A servo motor's encoder is built on one carrier that bolts to the rear bracket. From the bracket's face, the datum, the carrier centres in a 38 mm bore and meets four M4 threads on a 90 mm circle, at 53 degrees from the horizontal and every quarter turn, counted anticlockwise from the right as seen from the motor's shaft end, and a 3 mm dowel 35 mm below the axis. A coupling 20 mm across turns inside it to 5.0 mm back. Two bearings of 8 x 16 x 5 mm, with a washer and spacer between them, fill 7.0 to 19.9 mm; a tool must reach the front one's inner ring from the bracket's side. A 44 mm glass disc turns at 22.9 to 23.9 mm, and a circuit board with three even 2.7 mm holes at 27 mm radius, one lowest, rests at 26.9 mm. A cover with a 73 mm bore closes over it, tight to 1 m of water; its four M3 screws stand on the same 90 mm circle, at 37 degrees, counted alike, and every quarter turn. Plan for 100 C and 20,000 a year.

Bearings, disc and board must share one axis, so one piece carries all three. It is die-cast in A380, and the rim, posts and bearing bore are turned in one holding.

The bearing bore is 16.025 mm, with 3.5 mm of wall around it. Aluminium opens away from steel by some 0.013 mm when hot, so the outer rings are bonded in. A 1.5 mm lip stops the front bearing; its 13.5 mm hole leaves the inner ring open to a pressing tool. In front of the lip a tapered cup, 29 to 22 mm across, clears the coupling.

Three posts carry the board and pass the disc with about 1.9 mm to spare. The flange is 8 mm thick and 82 mm across its flats, with a spigot and an O-ring groove on each side. M4 holes and M3 threads alternate in its corners, so base and cover come off separately.

The model, in FreeCAD:

```python
"""Encoder base. Origin on the face toward the rear bracket; z points into the bracket, so distances back from its face are negative, and y is up."""

import math
import FreeCAD as App
import Part
from FreeCAD import Vector

STOCK = 0.5  # on cast faces
DRAFT = 1.5  # outside of the die castings
CORE_DRAFT = 3  # their pockets and cored holes
CAST_R = 1.5  # inside corners of castings
LEAD_IN, SMALL_LEAD_IN = 0.5, 0.3  # chamfer of bores, spigots and shaft ends
REGISTER_PLAY, PILOT_PLAY = 0.08, 0.05  # H7/f7, comes off the large and the small spigots
DRILL_POINT = 140  # carbide drills
PITCH = {2.5: 0.45, 3: 0.5, 4: 0.7, 5: 0.8}  # metric coarse threads
CLEAR = {2.5: 2.7, 3: 3.4, 4: 4.5, 5: 5.5}  # their clearance holes
GROOVE_W = 2
GROOVE_DEEP = 1.2
BASE_DOWEL = (3, 8)
DOWEL_SLIP = 0.2
FRONT_L = 17.5
FRAME_L = 80
REAR_L = 27
Z_FRAME = -FRONT_L - FRAME_L
Z_REAR = Z_FRAME - REAR_L
EDGE_R = 1
Z_REAR_BEARING = -117
SMALL_BEARING, BOND_PLAY = (8, 16, 5), 0.025  # 688, bonded into the encoder while a wave washer preloads them
SMALL_WAVE_H = 0.9
Z_STUB = Z_REAR_BEARING - LEAD_IN
PILOT_D = 38
BASE_T = 8
OCTAGON = 82
OCTAGON_CUT = 12.5
COVER_BORE = 73
ENCODER_PCD = 90
BASE_SCREW_ANGLE = 53
COVER_SCREW_ANGLE = 37
COVER_M = 3  # thread of the cover's screws
BASE_WALL, BASE_PILOT_L, BASE_RIM_L, BASE_RIM_ID = 3.5, 4.5, 4.5, 65
BASE_HUB_D, BASE_CUP_D, BASE_LIP, BASE_LIP_D = 23, (29, 22), 1.5, 13.5
POST_D, POST_R, POST_ANGLE, POST_TAP = 6, 27, 30, 5.5  # carry the board
BASE_DOWEL_AT = (0, -35)
HUB_L = 5
SLIDER_GAP = 4
SPACER_L = 2
SPINDLE_COLLAR_L = 1
SPINDLE_FLANGE_T = 2
READ_GAP = 4
Z_SPINDLE_HUB = Z_STUB - 2 * HUB_L - SLIDER_GAP
Z_SPINDLE = Z_SPINDLE_HUB - 2 * SMALL_BEARING[2] - SPACER_L - SMALL_WAVE_H
Z_DISC = Z_SPINDLE - SPINDLE_COLLAR_L - SPINDLE_FLANGE_T
Z_ENCODER_BOARD = Z_DISC - READ_GAP


def polar(radius, angle):
    return radius * math.cos(math.radians(angle)), radius * math.sin(math.radians(angle))


def bolt_circle(pcd, first, count=4):
    return [polar(pcd / 2, first + k * 360 / count) for k in range(count)]


def lean(depth, angle):
    """How far a drafted wall moves in over that depth."""
    return abs(depth) * math.tan(math.radians(angle))


BASE_HOLES = bolt_circle(ENCODER_PCD, BASE_SCREW_ANGLE)
COVER_HOLES = bolt_circle(ENCODER_PCD, COVER_SCREW_ANGLE)
POSTS = bolt_circle(2 * POST_R, POST_ANGLE, 3)


def half_section(*points):
    """A face to revolve about z, from corners (r, z) or (r, z, fillet)."""
    corners = [Vector(p[0], 0, p[1]) for p in points]
    ends, arcs = [], []
    for k, p in enumerate(points):
        corner = corners[k]
        if len(p) == 2:
            ends.append((corner, corner))
            arcs.append(None)
            continue
        radius = p[2]
        back = (corners[k - 1] - corner).normalize()
        ahead = (corners[(k + 1) % len(corners)] - corner).normalize()
        half = back.getAngle(ahead) / 2
        start = corner + back * (radius / math.tan(half))
        end = corner + ahead * (radius / math.tan(half))
        middle = corner + (back + ahead).normalize() * (radius / math.sin(half) - radius)
        ends.append((start, end))
        arcs.append(Part.Arc(start, middle, end).toShape())
    edges = []
    for k, arc in enumerate(arcs):
        edges.append(Part.LineSegment(ends[k - 1][1], ends[k][0]).toShape())
        if arc:
            edges.append(arc)
    return Part.Face(Part.Wire(edges))


def revolve(section):
    return section.revolve(Vector(0, 0, 0), Vector(0, 0, 1), 360)


def tap_drill(m, thread):
    """Diameter and full depth of the drilled hole under a thread of that length."""
    return m - PITCH[m], thread + 1.7 * PITCH[m]


def blind_hole(d, deep, drill_d, drill_deep):
    """A finished hole that goes down from z = 0, with the drill's end below it."""
    tip = drill_deep + drill_d / 2 / math.tan(math.radians(DRILL_POINT / 2))
    return revolve(half_section((0, 0), (d / 2, 0), (d / 2, -deep), (drill_d / 2, -deep), (drill_d / 2, -drill_deep), (0, -tip)))


def tapped_hole(m, thread):
    return blind_hole(m, thread, *tap_drill(m, thread))


def dowel_seat(dowel, slip):
    """Diameter and depth of the reamed hole for half a dowel, and of the drilled one."""
    d, deep = dowel[0] + slip * DOWEL_SLIP, dowel[1] / 2
    return d, deep + slip * LEAD_IN, d - 0.2, deep + 1.2


def dowel_hole(dowel, slip=False):
    return blind_hole(*dowel_seat(dowel, slip))


def register(d, root, length, play=REGISTER_PLAY):
    """Outline (r, z) of a spigot for a bore d, from its end to its root, with the O-ring's groove at the root."""
    r, way = (d - play) / 2, math.copysign(1, length)
    floor, end = d / 2 - GROOVE_DEEP, root + length
    return [(r - SMALL_LEAD_IN, end), (r, end - way * SMALL_LEAD_IN), (r, root + way * GROOVE_W), (floor, root + way * GROOVE_W), (floor, root)]


def octagon(z, inset):
    """Outline at level z, moved in by the inset."""
    x = OCTAGON / 2 - EDGE_R
    y = OCTAGON - OCTAGON_CUT - math.sqrt(2) * EDGE_R - x
    centres = [(x, y), (y, x), (-y, x), (-x, y), (-x, -y), (-y, -x), (y, -x), (x, -y)]
    arcs = [Part.makeCircle(EDGE_R - inset, Vector(cx, cy, z), Vector(0, 0, 1), 45 * k, 45 * (k + 1)) for k, (cx, cy) in enumerate(centres)]
    edges = []
    for k, arc in enumerate(arcs):
        before = arcs[k - 1]
        edges.append(Part.LineSegment(before.valueAt(before.LastParameter), arc.valueAt(arc.FirstParameter)).toShape())
        edges.append(arc)
    return Part.Wire(edges)


BASE_SEAT_FLOOR, BASE_HUB_END, POST_END = Z_SPINDLE_HUB - Z_REAR, Z_SPINDLE - Z_REAR, Z_ENCODER_BOARD - Z_REAR
BASE_SEAT_R = (SMALL_BEARING[1] + BOND_PLAY) / 2
BASE_SEAT = [(BASE_SEAT_R + SMALL_LEAD_IN, BASE_HUB_END), (BASE_SEAT_R, BASE_HUB_END + SMALL_LEAD_IN), (BASE_SEAT_R, BASE_SEAT_FLOOR)]
BASE_PILOT = register(PILOT_D, 0, BASE_PILOT_L, PILOT_PLAY)
BASE_RIM = register(COVER_BORE, -BASE_T, -BASE_RIM_L)

# Parted on the face toward the cover
joint, rim_end, pilot_end = -BASE_T - STOCK, -BASE_T - BASE_RIM_L - STOCK, BASE_PILOT_L + STOCK
cup, hub, rim = BASE_SEAT_FLOOR + BASE_LIP, BASE_HUB_D / 2, BASE_RIM_ID / 2

# Flange, with the spigots and the hub
flange = Part.makeLoft([octagon(z, lean(z - joint, DRAFT)) for z in (-BASE_T, 0)], True, True)
spigots = revolve(half_section((0, BASE_PILOT_L), *BASE_PILOT, (BASE_PILOT[-1][0], -BASE_T / 2), (BASE_RIM[-1][0], -BASE_T / 2), *reversed(BASE_RIM),
                               (hub + 1, BASE_RIM[0][1]), (hub + 1, BASE_HUB_END), (0, BASE_HUB_END)))
base = flange.fuse(spigots).removeSplitter()

# Pocket around the hub
base = base.cut(revolve(half_section((hub, BASE_HUB_END), (hub + lean(BASE_HUB_END - joint, CORE_DRAFT), joint, CAST_R), (BASE_CUP_D[0] / 2 + 1.5, -BASE_WALL, CAST_R),
                                     (rim - lean(rim_end + BASE_WALL, CORE_DRAFT), -BASE_WALL, CAST_R), (rim, rim_end), (rim, BASE_HUB_END))))

# Cup and lip, then the bearing seat
base = base.cut(revolve(half_section((0, pilot_end), (BASE_CUP_D[0] / 2, pilot_end), (BASE_CUP_D[1] / 2, cup, CAST_R), (BASE_LIP_D / 2 - 0.15, cup),
                                     (BASE_LIP_D / 2, BASE_SEAT_FLOOR - STOCK), (0, BASE_SEAT_FLOOR - STOCK))))
base = base.cut(revolve(half_section((0, BASE_HUB_END), *BASE_SEAT, (0, BASE_SEAT_FLOOR))))

# Posts
post_root = POST_D / 2 + lean(POST_END, DRAFT)
posts = [Part.makeCone(post_root - lean(POST_END + 1, DRAFT), post_root, -1 - POST_END, Vector(x, y, POST_END)) for x, y in POSTS]
base = base.multiFuse(posts).removeSplitter()

# Holes
holes = [Part.makeCylinder(CLEAR[4] / 2, BASE_T + 2, Vector(x, y, -BASE_T - 1)) for x, y in BASE_HOLES]
holes += [Part.makeCylinder(COVER_M / 2, BASE_T + 2, Vector(x, y, -BASE_T - 1)) for x, y in COVER_HOLES]
post_hole = tapped_hole(2.5, POST_TAP).rotated(Vector(0, 0, 0), Vector(1, 0, 0), 180)
holes += [post_hole.translated(Vector(x, y, POST_END)) for x, y in POSTS]
holes.append(dowel_hole(BASE_DOWEL, slip=True).translated(Vector(*BASE_DOWEL_AT, 0)))
base = base.cut(holes)

result = base.removeSplitter()
Part.show(result)
```
